This is the cover over the front third of a greenhouse robot's body, around the plate that carries its arm. Measure x from the centre line and y from the front face, in mm. The body is 520 wide with front corners of radius 30.

The arm's plate is 158 wide and runs from y −2 to 195. It passes up through the cover's level, and the cover must not touch it. Side rails lie under the cover with M4 threads at x ±245.5, y 45 and 198. The front skirt's top edge supports it as well. A joining strip, y 197 to 219, lies under the rear seam with M4 threads at (±197, 202), and the next cover starts at y 208.3.

Leaves drip on it, and someone may lean on it with 100 N. We build ten robots a year.

A flat cover for ten robots a year needs no tooling: it is cut by laser from 3 mm 5052 sheet and powder coated against the damp.

The arm's plate decides the shape. A notch 159 mm wide, open to the front and 195.5 mm deep, clears it by 0.5 mm at the sides and behind, a gap that needs sealant against the drips. That leaves a bridge only 12 mm wide between the two halves. The bridge lies on the joining strip, which supports it once fitted; loose, the sheet needs careful handling.

A hand at the notch's edge is 166 mm from the rail. Even as a plain cantilever, 100 N there gives 16.6 Nm on a section 195 × 3 mm, or 57 N/mm², well below the sheet's yield.

The rear edge stops at 207.7 mm and leaves a 0.6 mm seam, closed from below by the strip and sealant. All six screw holes are 4.5 mm.

CAD program (OpenSCAD, mm):

```openscad
// Front deck.

$fn = 96;

BODY_W = 520;
BODY_L = 624;
BODY_CORNER = 30;
SKIRT_T = 1.5;
DECK_T = 3;
SECTION_L = BODY_L / 3;
SEAM = 0.6;
INNER_X = BODY_W / 2 - SKIRT_T;
TUBE = 25;
RIVET_HEAD = 0.5;
RAIL_X = INNER_X - RIVET_HEAD - TUBE / 2;
SEAM_SCREWS = [[-197, 202], [197, 202]];
DECK_SCREW_Y = [45, 198];
PLATE_W = 158;
PLATE_Y = [-2, 195];
CLEARANCE = 4.5;  // M4

eps = 0.01;

deck_screws = [for (x = [-RAIL_X, RAIL_X], y = DECK_SCREW_Y) [x, y]];
notch = PLATE_W / 2 + 0.5;

module plan() {
    difference() {
        hull() {
            for (s = [-1, 1])
                translate([s * (BODY_W / 2 - BODY_CORNER), BODY_CORNER])
                    circle(BODY_CORNER);
            translate([-BODY_W / 2, BODY_CORNER])
                square([BODY_W, SECTION_L - SEAM / 2 - BODY_CORNER]);
        }
        translate([-notch, PLATE_Y[0]])
            square([2 * notch, PLATE_Y[1] + 0.5 - PLATE_Y[0]]);
    }
}

module cut_holes(points, d) {
    for (p = points)
        translate([p[0], p[1], -eps])
            cylinder(d = d, h = DECK_T + 2 * eps);
}

difference() {
    linear_extrude(DECK_T) plan();
    cut_holes(deck_screws, CLEARANCE);
    cut_holes(SEAM_SCREWS, CLEARANCE);
}
```
